An oil cooler with its fan, 5.2 kg together, and the sheet shroud and seal that it carries, another 1.4 kg, must stand under a mower's sloping air intake, above and behind the oil tank. The tank's breather is 48 mm across, stands 164 mm behind the front wall and reaches 590 mm above the ground. The cooler's mounting face slopes up to the rear at 36.5 degrees. Its centre is 331 mm behind the front wall and 676 mm high, and its four M6 screws lie 135 mm to each side and 115 mm up and down the slope. Air blows down through a core about 248 mm wide. The chassis walls stand 644 mm apart inside and take two M8 bolts on each side, 264 and 384 mm behind the front wall and 480 mm high. A 14 mm stay for each side panel starts at the same width, 308 mm back and 577 mm high. Jolts reach 3 g, and 60 are needed a year.

The load is small, about 190 N at 3 g, but the part has to span 644 mm, hold a slope and leave the tank's fittings free. One sheet of 3 mm S235, laser-cut and folded twice, does all of it.

The middle is a sloping panel 280 mm long. Its lower edge starts at about 592 mm height, behind the breather. A window of 240 x 220 mm lets the air through and leaves a frame for the cooler's flange. The four holes are 8.7 mm for M6 clinch nuts, since nobody can reach under the panel with a spanner once it is in place.

The legs fold straight down along the chassis walls, so the slope is simply cut into their upper edge. They narrow toward the feet, where two 9 mm holes on each side take the bolts. Each leg is still about 200 mm wide at the height of the panel stay, which is welded to its outer face.

The part in build123d (millimetres):

```python
"""Cooler bridge. x points to the mower's left, y to the rear and z up from the ground; the rear face of the front wall is y = 136."""

from math import radians, tan
from build123d import *

SIDES = (1, -1)  # left, right
X = Vector(1, 0, 0)
Z = Vector(0, 0, 1)
CUT = Mode.SUBTRACT
CLEAR = {3: 3.4, 5: 5.5, 6: 6.6, 8: 9, 10: 11, 12: 13.5, 14: 15.5, 16: 17.5}  # ISO 273 clearance holes
CLINCH_HOLE = 8.7
TUB_X = 327
TUB_T = 5
SCREEN_LOW, SCREEN_HIGH = (165, 238, 662), (150, 533, 880)
COOLER_DROP = 125
COOLER_V = 192
COOLER_BOLTS = (135, 115)
COOLER_FEET = [(400, 480), (520, 480)]


def side_view(x=0):
    """Sketch plane for (y, z); it extrudes to the left."""
    return Plane.YZ.offset(x)


def corners(u, v):
    return [(a * u, b * v) for a in SIDES for b in SIDES]


def mirrored(half):
    """A symmetric outline from the points of its left half."""
    return [*half, *[(-p[0], *p[1:]) for p in reversed(half)]]


def ramp(a, b, x=0):
    """The plane that holds the x direction and the line a-b in (y, z), with its origin at a and its second axis toward b."""
    return Plane(origin=(x, *a), x_dir=X, z_dir=X.cross(Vector(0, b[0] - a[0], b[1] - a[1])))


SCREEN = ramp(SCREEN_LOW[1:], SCREEN_HIGH[1:])
COOLER = SCREEN.shift_origin(SCREEN.from_local_coords((0, COOLER_V))).offset(-COOLER_DROP)


def outline(*points, mode=Mode.ADD):
    """A polygon in the current sketch; a third number rounds that corner."""
    with BuildSketch(mode=Mode.PRIVATE) as shape:
        Polygon(*[p[:2] for p in points], align=None)
        for p in points:
            if len(p) > 2:
                fillet(shape.vertices().sort_by_distance((*p[:2], 0))[0], p[2])
    add(shape.sketch, mode=mode)


def pierce(plane, d, *points, depth=10):
    """Holes square to plane, depth to each side of it."""
    with BuildSketch(plane, mode=Mode.PRIVATE) as shape:
        with Locations(*points):
            Circle(d / 2)
    extrude(shape.sketch, amount=depth, both=True, mode=CUT)


def window(plane, *points, depth=10):
    """An opening square to plane."""
    with BuildSketch(plane, mode=Mode.PRIVATE) as shape:
        outline(*points)
    extrude(shape.sketch, amount=depth, both=True, mode=CUT)


def edges_of(points):
    return list(zip(points, points[1:] + points[:1]))


def strip(profile, x0, x1):
    """The facets of a (y, z) profile that runs from x0 to x1."""
    return [[(x0, *a), (x1, *a), (x1, *b), (x0, *b)] for a, b in zip(profile, profile[1:])]


def handed(s, *facets):
    """Facets of the left side, for side s."""
    return [[(s * x, y, z) for x, y, z in facet] for facet in facets]


def shared_edge(first, second):
    """The numbers of the edges along which two facets meet."""
    for i, (a, b) in enumerate(edges_of(first)):
        way = (b - a).normalized()
        for k, ends in enumerate(edges_of(second)):
            runs = sorted((p - a).dot(way) for p in ends)
            if all((p - a).cross(way).length < 0.01 for p in ends) and min(runs[1], (b - a).length) - max(runs[0], 0) > 1:
                return i, k


def fold(t, r, out, *facets):
    """Folded sheet, t thick behind its facets, with bends of inside radius r. The first facet looks toward out.
    Each other one is a flange of the first before it that it meets; where else two meet, a seam stays open for the weld."""
    seam, normals, back, bends = 0.25, [], {}, []
    facets = [[Vector(p) for p in facet] for facet in facets]
    for k, facet in enumerate(facets):
        normal = sum((a.cross(b) for a, b in edges_of(facet)), Vector()).normalized()
        near = [j for j in range(k) if shared_edge(facets[j], facet)]
        if near:
            (a, b), (c, d) = (edges_of(f)[i] for f, i in zip((facets[near[0]], facet), shared_edge(facets[near[0]], facet)))
        if (b - a).dot(d - c) > 0 if near else normal.dot(out) < 0:
            facet.reverse()
            normal = -normal
        normals.append(normal)
        for j in near:
            i, e = shared_edge(facets[j], facet)
            a, b = edges_of(facets[j])[i]
            angle, convex = normals[j].get_angle(normal), normals[j].cross(normal).dot(b - a) > 0
            reach = tan(radians(angle / 2))
            back[j, i] = back[k, e] = (r + t * convex) * reach if j == near[0] else t * convex * reach + seam
            bends += [(j, i, k, e, angle, convex)] * (j == near[0])
    flats = []
    for k, facet in enumerate(facets):
        inward = [normals[k].cross(b - a).normalized() for a, b in edges_of(facet)]
        flat = []
        for i, p in enumerate(facet):
            (m, u), (n, v) = [(inward[e], back.get((k, e), 0)) for e in ((i - 1) % len(facet), i)]
            flat.append(p + (m * (u - v * m.dot(n)) + n * (v - u * m.dot(n))) / (1 - m.dot(n) ** 2))
        flats.append(flat)
        extrude(Face(Wire.make_polygon(flat)), amount=t, dir=-normals[k])
    for j, i, k, e, angle, convex in bends:
        (a, b), (c, d) = edges_of(flats[j])[i], edges_of(flats[k])[e]
        way, n = (b - a).normalized(), normals[j]
        relief = lambda f, edge: t * ((f, edge % len(flats[f])) in back)
        start = a + way * max(relief(j, i - 1), (d - a).dot(way) + relief(k, e + 1))
        end = a + way * min((b - a).length - relief(j, i + 1), (c - a).dot(way) - relief(k, e - 1))
        section = Face(Wire.make_polygon([start, end, end - n * t, start - n * t]))
        revolve(section, Axis(a - n * (r + t), way) if convex else Axis(a + n * r, -way), angle)


x = TUB_X - TUB_T
low, high = [tuple(COOLER.from_local_coords((0, v)))[1:] for v in (-140, 140)]
leg = [(x, *q) for q in (low, high, (545, 462), (378, 462))]
with BuildPart() as p:
    fold(3, 3, Z, *strip([low, high], -x, x), leg, *handed(-1, leg))
    window(COOLER, *mirrored([(120, -110, 12), (120, 110, 12)]))
    pierce(COOLER, CLINCH_HOLE, *corners(*COOLER_BOLTS))
    pierce(side_view(), CLEAR[8], *COOLER_FEET, depth=x)

result = p.part
```
